A globe's ball turns on this rod, which must itself stand still. The rod runs through the two ends of a sprung metal arc; from the rod's midpoint, the ends reach from 67.5 to 79.5 mm each way and have 4.2 mm bores. Outside them sit brass cap nuts with M3 threads 7.2 mm deep, whose collars bear on a ring from 5.2 to 7.8 mm across. The arc gives 62 N per mm when its ends are drawn together, and its span varies by 0.25 mm either way. The ball's bores are 4.3 mm and drag with 0.3 N mm; its end play is 1.0 mm before the nuts are tightened, and some must remain. A hand on the ball puts 20 N across the rod, up to 7 mm inside the arc. Dry rooms, 20,000 a year.

The rod is 4 mm bright free-cutting steel, turned and threaded at both ends and zinc-plated. The ball runs on the smooth middle with 0.3 mm of play. The hand's 20 N x 7 mm gives about 22 MPa in bending, which is little for steel.

Shoulders settle how it is held. They are 158.5 mm apart, 0.5 mm less than the arc's 159. The nuts therefore spring the arc in with about 31 N, then lock on the shoulders. Friction under the collars holds the rod with about 40 N mm, far above the drag, and 0.5 mm of end play remains. The 0.5 mm also exceeds the arc's scatter, so there is always some grip.

Each M3 end is 5.5 mm long, inside the nut's 7.2. A relief 1 mm wide lets the nut reach the shoulder, and a 0.4 mm chamfer starts the thread, leaving 4.1 mm of full thread. The overall length is 169.5 mm.

The part in CadQuery (millimetres):

```python
"""Axle. The finials meet the eyes first and spring the meridian in by the nip, which holds the axle still.
They then lock on its shoulders, before the sphere is pinched."""

import cadquery as cq

NIP = 0.5  # the axle's shoulders lie this much closer than the eyes' outer faces
AXLE_D, AXLE_EDGE = 4, 0.2
TIP_D = 3
TIP_L = 5.5
TIP_CHAMFER = 0.4
RELIEF_D, RELIEF_W = 2.3, 1
ARC_OUT = 79.5
AXLE_SHOULDER = ARC_OUT - NIP / 2

axle = (
    cq.Workplane("XY")
    .circle(AXLE_D / 2)
    .extrude(AXLE_SHOULDER)
    .faces(">Z")
    .edges()
    .chamfer(AXLE_EDGE)
    .faces(">Z")
    .workplane()
    .circle(RELIEF_D / 2)
    .extrude(RELIEF_W)
    .faces(">Z")
    .workplane()
    .circle(TIP_D / 2)
    .extrude(TIP_L - RELIEF_W)
    .faces(">Z")
    .edges()
    .chamfer(TIP_CHAMFER)
    .mirror("XY", union=True)
)

result = axle
```
